- Closes a 156 mm wide hatch on top of a drone's body and keeps dust and sun off the boards.
- Datum: centre of the hatch, on the plate's upper face.
- Wiring rises up to 30 mm above that face over the middle 80 mm.
- Four M3 screws hold it at (±53, ±93.9).
- Deck posts, 13 mm wide, stand on both axes. Their inner faces are 96.5 mm from the centre.
- A deck passes 48 mm above the plate.
- No load but wind and handling. Strong sun.
- 200 a year, with little money for tooling.

Sun and a small tooling budget point to ASA sheet, vacuum formed over one simple tool and trimmed. A 1.5 mm sheet is left about 1.25 mm thick.

The body is an octagon 177 mm across at its foot, so it covers the hatch all round. The walls have 3 degrees of draft to leave the tool. They rise 22.5 mm to the eaves, and an 18 degree roof climbs from there to 35 mm. That gives 33.7 mm inside over the wiring and leaves 13 mm below the deck. The 4 mm edge radii keep the sheet from thinning sharply.

A narrow rim reaches 92.5 mm from the centre, 4 mm short of the deck posts. It widens into ears only at the four screws. Their holes are 3.5 mm, to allow for the looser trim of a formed part.

The part in CadQuery (millimetres):

```python
"""Cover."""

import math
import cadquery as cq

CLEAR = {2.5: 2.7, 3: 3.2, 5: 5.2}
BOX_Z = 395
COVER_HALF, COVER_FLAT, COVER_EAVES, COVER_H = 88.5, 54.5, 22.5, 35
COVER_DRAFT, COVER_ROOF, COVER_EDGE, COVER_FOOT = 3, 18, 4, 2
COVER_RIM, COVER_EAR = 4, 5
COVER_T = 1.25  # what forming leaves of a 1.5 sheet
SPLAY = 19.5
STRUT_X = 53
SKID_Y = 243
FOAM_D = 38
SKID_Z = FOAM_D / 2
LEG_Y = SKID_Y - (BOX_Z - SKID_Z) * math.tan(math.radians(SPLAY))  # where a strut's axis meets the box
FLANGE_SCREWS = [(-15.5, 0), (0, -16), (15.5, 0)]

HOLE_Y = LEG_Y + FLANGE_SCREWS[1][1]
COVER_HOLES = [(x, y) for x in (-STRUT_X, STRUT_X) for y in (-HOLE_Y, HOLE_Y)]


def mirrored(half):
    """An outline that is symmetric about X, from its upper half."""
    return half + [(x, -y) for x, y in half[::-1]]


def octagon(half, flat):
    return mirrored([(half, flat), (flat, half), (-flat, half), (-half, flat)])


def cover_form(inset):
    """The cover's face on its sheet, or with its wall as inset the tool under it."""
    roof, draft = math.radians(COVER_ROOF), math.radians(COVER_DRAFT)
    eaves = COVER_HALF - COVER_EAVES * math.tan(draft)
    ridge = [(eaves + 10, COVER_EAVES - 10 * math.tan(roof)), (eaves - (COVER_H - COVER_EAVES) / math.tan(roof), COVER_H)]
    form = (
        cq.Workplane("XY")
        .polyline(octagon(COVER_HALF - inset, COVER_FLAT - inset * math.tan(math.pi / 8)))
        .close()
        .extrude(COVER_H - inset, taper=COVER_DRAFT)
    )
    gable = [(s * x, z - inset / math.cos(roof)) for s in (1, -1) for x, z in [(eaves + 10, -10), *ridge][::s]]
    for plane in ("XZ", "YZ"):
        form = form.intersect(cq.Workplane(plane).polyline(gable).close().extrude(2 * COVER_HALF, both=True))
    form = form.edges("not <Z").fillet(COVER_EDGE - inset)
    form = form.union(
        cq.Workplane("XY")
        .workplane(offset=COVER_T - inset - 10)
        .box(2.5 * COVER_HALF, 2.5 * COVER_HALF, 10, centered=(True, True, False))
    )
    sheet = form.faces("|Z").filter(lambda f: len(f.innerWires()) > 0).val()
    return form.newObject(sheet.innerWires()[0].Edges()).fillet(COVER_FOOT + inset)


def cover_rim():
    x, y = STRUT_X, HOLE_Y
    half, flat = COVER_HALF + COVER_RIM, COVER_FLAT + COVER_RIM / 2
    quarter = [
        (half, flat),
        (x + 2 * COVER_EAR, half + flat - x - 2 * COVER_EAR),
        (x + COVER_EAR, y + COVER_EAR),
        (x - COVER_EAR, y + COVER_EAR),
        (x - 2.5 * COVER_EAR, half),
    ]
    return (
        cq.Workplane("XY")
        .polyline(mirrored(quarter + [(-x, y) for x, y in quarter[::-1]]))
        .close()
        .extrude(COVER_H + 1)
        .edges("|Z and (not (>Y or <Y))")
        .fillet(6)
        .edges("|Z and (>Y or <Y)")
        .fillet(4)
    )


cover = (
    cover_form(0)
    .cut(cover_form(COVER_T))
    .intersect(cover_rim())
    .cut(cq.Workplane("XY").pushPoints(COVER_HOLES).circle((CLEAR[3] + 0.3) / 2).extrude(COVER_FOOT))
)

result = cover
```
